A 5.9 kg wire feeder rides behind the elbow of a welding robot, and this part holds it there. From the elbow axis (x forward, y left, z up), the elbow housing offers a flat seat at z 94 mm with four M8 at x ±22, y −55 and −25. A stay, 158 mm wide (y −77 to 81), from x −148 to −117 and z −42 to 44, is bolted to the housing's rear and joined to this part. The feeder's flat underside is 180 mm wide, and its M6 threads are at x −235 and −165, y ±50, and at x −106, y −48 and 32. Joint motion can quadruple its weight, to about 230 N, behind the last support. The shop needs 1,500 a year.

The feeder overhangs its supports, so the bracket needs depth there, and only a flat tongue where it lies on the elbow. A blank of 3.04 mm DC01 is laser-cut and bent down along both sides into an inverted channel, 164 mm wide outside. The stay fits exactly between the sides and is welded to them.

The sides are 141 mm deep at the stay and taper toward the rear. With 230 N about 85 mm behind the housing's rear face, the bending moment is 20 N m, and the full sides would see about 1 MPa. So each has two windows cut out, one three-sided and one four-sided, which saves mass on a moving axis and leaves a truss.

From the top face a tongue runs forward to x 36 and takes the four M8. The feeder sits on the same face and is screwed on from below, through six 6.6 mm holes, before the whole unit goes on the robot.

The part in FreeCAD (millimetres):

```python
"""Feeder bracket."""

import FreeCAD as App
import Part
from FreeCAD import Vector
from math import sin, tan


def grid(us, vs):
    return [(u, v) for u in us for v in vs]


def both(size):
    return -size, size


CLEAR = {3: 3.4, 4: 4.5, 5: 5.5, 6: 6.6, 8: 9, 10: 11, 12: 13.5, 16: 18}
PLATE = 3.04
FEEDER_SEAT = 94
FEEDER_SEAT_SCREWS = grid(both(22), (-55, -25))
FEEDER_Z = FEEDER_SEAT + PLATE
FEEDER_SCREWS = grid((-235, -165), both(50))
FEEDER_DRIVE_SCREWS = grid((-106,), (-48, 32))
BRACKET_Y = (-80, 84)
BEND_R = 3
FEEDER_BRACKET = [
    (BRACKET_Y[1], -44),
    (BRACKET_Y[1], FEEDER_Z, BEND_R + PLATE),
    (BRACKET_Y[0], FEEDER_Z, BEND_R + PLATE),
    (BRACKET_Y[0], -44),
    (BRACKET_Y[0] + PLATE, -44),
    (BRACKET_Y[0] + PLATE, FEEDER_SEAT, BEND_R),
    (BRACKET_Y[1] - PLATE, FEEDER_SEAT, BEND_R),
    (BRACKET_Y[1] - PLATE, -44),
]
TRUSS = [(-290, 110), (-290, 76, 6), (-242, -30, 6), (-119, -44), (-119, 110)]
TRUSS_WINDOWS = [[(-268, 70, 4), (-232, -10, 4), (-226, 70, 4)], [(-212, 70, 4), (-216, -12, 4), (-152, -20, 4), (-152, 70, 4)]]


def point(side, level, u=0, v=0):
    return Vector(*{"X": (level, u, v), "Y": (u, level, v), "Z": (u, v, level)}[side])


def polygon(corners, axis, level):
    """The face of a polygon whose corners are (u, v) or (u, v, radius)."""
    runs, arcs = [], []
    for a, b, c in zip(corners[-1:] + corners[:-1], corners, corners[1:] + corners[:1]):
        corner = point(axis, level, b[0], b[1])
        if len(b) == 2:
            runs.append((corner, corner))
            arcs.append(None)
            continue
        r = b[2]
        back = (point(axis, level, a[0], a[1]) - corner).normalize()
        onward = (point(axis, level, c[0], c[1]) - corner).normalize()
        half = back.getAngle(onward) / 2
        start = corner + back * (r / tan(half))
        end = corner + onward * (r / tan(half))
        middle = corner + (back + onward).normalize() * (r / sin(half) - r)
        runs.append((start, end))
        arcs.append(Part.Arc(start, middle, end).toShape())
    edges = []
    for (_, end), arc, (start, _) in zip(runs, arcs, runs[1:] + runs[:1]):
        if arc:
            edges.append(arc)
        edges.append(Part.LineSegment(end, start).toShape())
    return Part.Face(Part.Wire(edges))


def pad(corners, axis, start, end):
    """Extrudes a polygon from one level to another."""
    return polygon(corners, axis, start).extrude(point(axis, end - start))


def discs(d, points):
    return [Part.makeCylinder(d / 2, PLATE, Vector(x, y, FEEDER_SEAT)) for x, y in points]


bracket = pad(FEEDER_BRACKET, "X", -300, 0)
bracket = bracket.common(pad(TRUSS, "Y", -100, 100))
tongue = pad([(-125, -68), (36, -68, 8), (36, -12, 8), (-60, 60, 20), (-125, 60)], "Z", FEEDER_SEAT, FEEDER_Z)  # tongue on the elbow's pad
bracket = bracket.fuse(tongue).removeSplitter()
for window in TRUSS_WINDOWS:
    bracket = bracket.cut(pad(window, "Y", -100, 100))
for hole in discs(CLEAR[8], FEEDER_SEAT_SCREWS) + discs(CLEAR[6], FEEDER_SCREWS + FEEDER_DRIVE_SCREWS):
    bracket = bracket.cut(hole)

result = bracket.removeSplitter()
Part.show(result)
```
